Six air passages cross the joint between a robot's tool changer and its tool, and each needs a seal, 6,000 a year in all. Taking the changer's coupling face as zero, the seal sits in a pocket 7 mm wide and 4 mm deep, whose lowest 2 mm is widened to 7.5 mm, over a 2.5 mm air hole. The tool brings a flat-bottomed seat, 7 mm across and 1.3 mm deep, straight down over it. It must hold from vacuum to 8 bar between −10 and 80 °C for 5,000 tool changes, stay in place when the tool is lifted off, and be replaceable by hand.

Nitrile suits compressed air and this temperature range, and moulding gives the whole shape in one step.

The nose stands 1.8 mm proud, so the 1.3 mm deep seat squeezes it by 0.5 mm. It tapers from 5.6 to 5 mm, which leaves 0.7 to 1 mm all round in the 7 mm seat for the rubber to bulge into. A 2.5 mm bore continues the air hole.

A bead of 8.2 mm at the foot is squeezed in the 7.5 mm undercut and holds the seal when the tool leaves. Its lower side slopes, so it can be pushed in by thumb; its upper side is square and resists coming out. Above it the body is 6.9 mm, an easy fit in the pocket. The mould parts at the bead's shoulder, which keeps flash off the sealing faces.

CAD program (build123d, mm):

```python
"""Face seal. z = 0 is the coupling face."""

from build123d import *

AIR_D = 2.5
SEAL_POCKET_DEPTH = 4
UNDERCUT_W = 2
SEAL_D, SEAL_SHOULDER, SEAL_NOSE_D, SEAL_TIP_D, SEAL_PROUD, SEAL_ROUND = 6.9, 0.5, 5.6, 5, 1.8, 0.5
BEAD_D, BEAD_LEAD = 8.2, 1.4  # squeezed in the undercut

foot = -SEAL_POCKET_DEPTH
with BuildPart() as seal:
    with BuildSketch(Plane.XZ) as wall:
        Polygon((AIR_D / 2, foot), (SEAL_D / 2 - SEAL_ROUND, foot), (BEAD_D / 2, foot + BEAD_LEAD), (BEAD_D / 2, foot + UNDERCUT_W),
                (SEAL_D / 2, foot + UNDERCUT_W), (SEAL_D / 2, 0), (SEAL_D / 2 - SEAL_SHOULDER, SEAL_SHOULDER),
                (SEAL_NOSE_D / 2, SEAL_SHOULDER), (SEAL_TIP_D / 2, SEAL_PROUD), (AIR_D / 2, SEAL_PROUD), align=None)
        fillet(wall.vertices().group_by(Axis.Y)[-1], SEAL_ROUND)
    revolve(axis=Axis.Z)

result = seal.part
```
